Two angular-contact bearings of a vertical ball screw sit in a bore and must be held down from above. Their outer rings are 28 mm across and stand 0.3 mm proud of the housing's face; their inner edge is 23 mm across. All sizes are from the screw's axis and the rings' top.

- The housing has four M4 threads, 10 deep, on a 31 mm square.
- A locknut, 20 mm across and 8 high, turns with the shaft, starting at the rings' top.
- A coupling, 40 mm across, turns above it from a height of 12 mm.

The screw can push up with 2.7 kN. The piece must touch nothing that turns. It comes off when bearings are changed. Dry, some wood dust. 150 a year.

Only the outer rings may be pressed, so this is a flat plate with a hole: 44 mm square, 4 mm thick, laser-cut from S235 and blackened.

The hole is 24 mm. That leaves a 2 mm wide land on the ring and 2 mm of air round the locknut. 2.7 kN on that land is 17 MPa, and 680 N on each screw.

Because the rings stand 0.3 mm proud, the plate rests on them and not on the housing, so tightening the screws clamps the bearings.

Height counts, since the coupling turns over the screw heads. Plate and M4 cap heads together reach 8 mm, which leaves 4 mm below the coupling. M4 x 12 screws enter the housing by nearly 8 mm and stay clear of the thread's end.

The part in build123d (millimetres):

```python
"""Z retainer."""

from typing import NamedTuple
from build123d import *

UP = Vector(0, 0, 1)
DOWN = -UP
SIDES = (-1, 1)
CUT = Mode.SUBTRACT
CLEARANCE = {3: 3.4, 4: 4.5, 5: 5.5, 6: 6.6, 8: 9, 10: 11, 12: 13.5}
COUNTERBORE = {5: 9.5, 6: 11, 8: 14}


class Screw(NamedTuple):
    """A rolled ball screw with its DIN 69051 nut and its bearings."""
    d: float
    lead: float
    journal: float
    seat: float
    bearing_w: float
    thread_l: float
    stub: float
    nut_d: float
    nut_l: float
    flange_d: float
    flange_t: float
    flats: float
    circle: float
    m: int
    retainer: float
    retainer_holes: float
    groove: float
    clip_t: float


SMALL = Screw(16, 5, 12, 28, 8, 10, 10, 28, 40, 48, 10, 40, 38, 5, 44, 31, 11.5, 1)  # SFU1605, 7001 and 6001
RETAINER_T = 4


class Holes(NamedTuple):
    """Like holes: mouths, drilling direction, drill, depth of the full diameter, thread and counterbore."""
    at: list
    way: Vector
    d: float
    depth: float
    blind: bool = False
    tap: int = 0
    tap_depth: float = 0
    head: float = 0
    sunk: float = 0
    reamed: bool = False

    def mirrored(self, plane):
        flip = lambda v: Vector(v) - plane.z_dir * 2 * Vector(v).dot(plane.z_dir)
        return self._replace(at=[flip(p) for p in self.at], way=flip(self.way))


def clear(m, at, way, through, sunk=0):
    return Holes(at, way, CLEARANCE[m], through, head=COUNTERBORE[m] if sunk else 0, sunk=sunk)


def four(dx, dy, z, x=0, y=0):
    return [(x + i * dx / 2, y + j * dy / 2, z) for i in SIDES for j in SIDES]


def retainer_holes(s):
    return clear(4, four(s.retainer_holes, s.retainer_holes, RETAINER_T), DOWN, RETAINER_T)


HANGING = (Align.CENTER, Align.CENTER, Align.MAX)


def drill(*groups):
    for g in groups:
        mouths = lambda down=0: Locations(*[Plane(Vector(p) + g.way * down, z_dir=-g.way) for p in g.at])
        with mouths():
            Cylinder((g.tap or g.d) / 2, g.tap_depth or g.depth, align=HANGING, mode=CUT)
            if g.sunk:
                Cylinder(g.head / 2, g.sunk, align=HANGING, mode=CUT)
            if g.blind:
                Cylinder(g.d / 2, g.depth, align=HANGING, mode=CUT)
        if g.blind:
            with mouths(g.depth):
                Cone(0, g.d / 2, 0.3 * g.d, align=HANGING, mode=CUT)


s = SMALL

with BuildPart() as plate:
    with BuildSketch():
        RectangleRounded(s.retainer, s.retainer, 5)
        Circle(s.seat / 2 - 2, mode=CUT)
    extrude(amount=RETAINER_T)
    drill(retainer_holes(s))

result = plate.part
```
